- Job: joins a drone's hanging spray lance to the level crossbar with its nozzles, feeds the bar, and lets it swivel 67° for packing.
- Datum: crossbar axis, on the lance's axis; z up.
- Lance: tube with a 19 mm bore, ending at z = 19 mm. At z = 30 mm it has a slot, 7.2 mm high, whose ends stop the head of an M4 screw carried by the tee.
- Crossbar: stainless tube, 16 mm outside, passing right through. It has a 5.2 mm feed hole on top, 3.5 mm from its middle, and must neither slide nor turn.
- Hose: comes down inside the lance and ends in an M6 fitting with 12 mm of thread, 10.4 mm across its nut.
- Seals in stock: O-rings 16 × 1.8 mm.
- Pressure: 4 bar at work, 5 bar at most. Spray chemicals, daily rinsing.
- The swivel should stay where it is put.
- 1,600 a year.

Acetal machines cleanly, slides well and takes the wet, so I turn the body from bar and mill the cross features.

A spigot 18.9 mm across runs 28 mm up into the lance. An O-ring near its top gives the swivel its drag. Water stays in the hose, so this ring holds no pressure.

The crossbar's bore is 16.1 mm, with a 19 mm groove 8.5 mm to each side of centre. A 1.8 mm ring there is squeezed 0.3 mm a side on the bar, or 17 %. Water enters between the two rings.

The waterway is 5 mm wide and lies 3.5 mm off centre, because the stop screw's threaded insert reaches to within 2.7 mm of the middle from the other side. Its top is tapped M6. A hollow 5 mm pin pressed into its lower end enters the bar's feed hole, so one small piece feeds the bar and locks it.

Below the bar the body runs on to a tapered end.

The model, in FreeCAD:

```python
"""Lance tee. It swivels in the lance on an O-ring, and comes out with the hose's end when its stop screw is undone.
The crossbar passes through two O-rings; a hollow pin in the waterway feeds it, and keeps it from sliding or turning."""

import FreeCAD as App
import Part
from FreeCAD import Vector

STEM_BORE = 19
LANCE_END = -368
BAR_Z = -387
BAR_D = 16
DOWN = Vector(0, 0, -1)
RIGHT = Vector(1, 0, 0)
LEFT = Vector(-1, 0, 0)
HEAD = {3: 5.5, 4: 7, 5: 8.5, 6: 10, 8: 13}


def turned(profile):
    """A profile of radius and height, revolved about Z."""
    points = [Vector(r, 0, z) for r, z in profile]
    face = Part.Face(Part.makePolygon(points + points[:1]))
    return face.revolve(Vector(0, 0, 0), Vector(0, 0, 1), 360)


def rod(at, along, d, length):
    return Part.makeCylinder(d / 2, length, Vector(*at), along)


def ring(d, wall, z, height):
    outer = Part.makeCylinder(d / 2, height, Vector(0, 0, z))
    return outer.cut(Part.makeCylinder(d / 2 - wall, height, Vector(0, 0, z)))


TEE_TOP = LANCE_END - BAR_Z
TEE_R = 16
TEE_WAY_X = -3.5
TEE_WAY_D = 5
TAIL_THREAD = 12
TEE_END = TEE_TOP + 28
TEE_RING_Z = TEE_TOP + 22
TEE_RING = (16, 1.8)
TEE_GROOVE = 2.4
TEE_STOP_Z = TEE_TOP + 11
TEE_SPIGOT = STEM_BORE / 2 - 0.05
STOP_SEAT, STOP_INSERT = TEE_SPIGOT - 0.75, (6, 6)      # the stop screw's flat, and its insert's diameter and length
BAR_SEAL_X = 8.5
BAR_GROOVE_D = 19
TEE = [(0, TEE_END), (TEE_SPIGOT - 0.5, TEE_END), (TEE_SPIGOT, TEE_END - 0.5), (TEE_SPIGOT, TEE_TOP),
       (TEE_R - 4, TEE_TOP), (TEE_R, TEE_TOP - 7), (TEE_R, -13), (TEE_R + 1, -16), (TEE_R + 1, -34), (TEE_R - 7, -42), (0, -42)]
# the crossbar's hole and the stop screw's flat start 1 mm outside the part
TEE_CROSS_HOLES = [rod((TEE_R + 1, 0, 0), LEFT, BAR_D + 0.1, 2 * TEE_R + 2),
                   rod((TEE_SPIGOT + 1, 0, TEE_STOP_Z), LEFT, HEAD[4] + 0.2, TEE_SPIGOT + 1 - STOP_SEAT),
                   rod((STOP_SEAT, 0, TEE_STOP_Z), LEFT, *STOP_INSERT)]
TEE_HOLES = [rod((TEE_WAY_X, 0, TEE_END), DOWN, TEE_WAY_D, TEE_END - 5),
             rod((TEE_WAY_X, 0, TEE_END), DOWN, 6, TAIL_THREAD + 2)]


def bar_groove(x):
    """For an O-ring on the crossbar."""
    return rod((x - TEE_GROOVE / 2, 0, 0), RIGHT, BAR_GROOVE_D, TEE_GROOVE)


tee = turned(TEE)
tee = tee.cut(ring(STEM_BORE, (STEM_BORE - TEE_RING[0]) / 2, TEE_RING_Z - TEE_GROOVE / 2, TEE_GROOVE))
for hole in TEE_CROSS_HOLES + TEE_HOLES:
    tee = tee.cut(hole)
for x in (-BAR_SEAL_X, BAR_SEAL_X):
    tee = tee.cut(bar_groove(x))

result = tee.removeSplitter()
Part.show(result)
```
